Two long rails, one on each side, carry the rollers of a panel conveyor. Measured along the line from the first roller's axis, thirteen rollers stand at 235 mm pitch up to 2,820 mm, and a last guide post stands on the rail at 2,938 mm. Supports 63.5 mm wide lie under the rail at 30, 1,430 and 2,830 mm. The axle holders are welded to its outer side, the guide posts to its top and cross members to its inner side. The next conveyor's first roller begins at 3,063 mm. Someone may lean on the rail with 1 kN between supports. The shop needs 24 a year.

Other parts are welded to all four sides of this rail, so it wants flat faces and stiffness in both directions. Square tube gives both: 63.5 x 3.2 mm in S235, sawn to length and painted with the frame.

The longest span is 1,400 mm. With 1 kN at its middle, taken as simply supported, the rail sags 1,000 x 1,400³ / (48 x 210,000 x 443,000) = 0.6 mm, and the stress is 25 MPa. That is small for a roller bed, so no fourth support is needed.

The rail is 3,060 mm long. It starts 45 mm before the first roller, which leaves room to weld that axle's holder, and ends at 3,015 mm. That is past the last guide post and 48 mm short of the next conveyor's roller.

The model, in FreeCAD:

```python
"""Inner rail, along z from its first end; the first roller's axis is at z = 45.

INNER_RAIL_X gives its two ends as measured along the whole line, where that axis is at -2055.
"""

import FreeCAD as App
import Part
from FreeCAD import Vector

TUBE, TUBE_WALL, TUBE_R = 63.5, 3.175, 6
INNER_RAIL_X = (-2100, 960)


def square_bar(w, r, length):
    """A square bar centred on the z axis, its four long edges rounded."""
    bar = Part.makeBox(w, w, length, Vector(-w / 2, -w / 2, 0))
    long_edges = [e for e in bar.Edges if abs(e.CenterOfMass.z - length / 2) < 1e-3]
    return bar.makeFillet(r, long_edges)


length = INNER_RAIL_X[1] - INNER_RAIL_X[0]
size = TUBE
wall = TUBE_WALL
r = TUBE_R

tube = square_bar(size, r, length).cut(square_bar(size - 2 * wall, r - wall, length))

result = tube
Part.show(result)
```
